Cooling air enters a mulcher's hood through two openings in its front slope, and each needs a removable cover that lets air in and keeps wood chips out. An opening is 290 × 84 mm in flat 2 mm sheet, with four M5 screws round its centre at ±155 mm along and ±38 mm across. At least 70 m³/h must pass without noticeable resistance, and chips more than 10 mm wide must stay outside. It faces rain, falling twigs and an occasional hand; build 200 a year.

Slots stop chips by their width and pass air by their length. I use 40 slots of 8 × 36 mm in two rows, all within the opening. Together they give 11,520 mm², so 70 m³/h enters at only 1.7 m/s.

The bars between slots are 6 mm wide. A solid strip between the two rows ties them together, but it hangs free over the opening and props nothing, so each bar still spans the opening's 84 mm. In 1.5 mm sheet a bar yields under 25 N at its middle. The strip spreads a push over about four bars, so roughly 100 N would bend the grille in, and a hand that leans on it can press with 200 N. I therefore use 3 mm sheet, which bears four times as much, about 400 N. One row of full-height slots would leave each bar to take a push alone.

The plate measures 330 × 104 mm and laps the opening by 20 mm at the ends, where the screws sit, and by 10 mm along the sides. It is laser-cut from 3 mm S235 and powder-coated. It stays flat, so it lies close on the hood and lifts off for cleaning once its four screws and their nuts are out.

The model, in FreeCAD:

```python
"""Vent."""

import FreeCAD as App
import Part
from FreeCAD import Vector

VENT = (330, 104)
GRILLE_T = 3  # bears a leaning hand, though the bars span the whole opening
VENT_SCREWS = [(u, v) for u in (-155, 155) for v in (-38, 38)]
CLEAR = {3: 3.4, 4: 4.5, 5: 5.5, 6: 6.6, 8: 9, 10: 11, 12: 13.5, 14: 15.5, 16: 17, 20: 21}


def holes(d, points):
    """Round holes through the grille."""
    return [Part.makeCylinder(d / 2, GRILLE_T + 2, Vector(u, v, -1)) for u, v in points]


def make_vent():
    width, height = VENT
    vent = Part.makeBox(width, height, GRILLE_T, Vector(-width / 2, -height / 2, 0))
    corners = [e for e in vent.Edges if e.BoundBox.ZLength > GRILLE_T / 2]
    vent = vent.makeFillet(3, corners)

    slots = [
        Part.makeBox(8, 36, GRILLE_T + 2, Vector(14 * (i - 9.5) - 4, v - 18, -1))
        for i in range(20)
        for v in (-21, 21)
    ]
    return vent.cut(slots + holes(CLEAR[5], VENT_SCREWS))


result = make_vent()
Part.show(result)
```
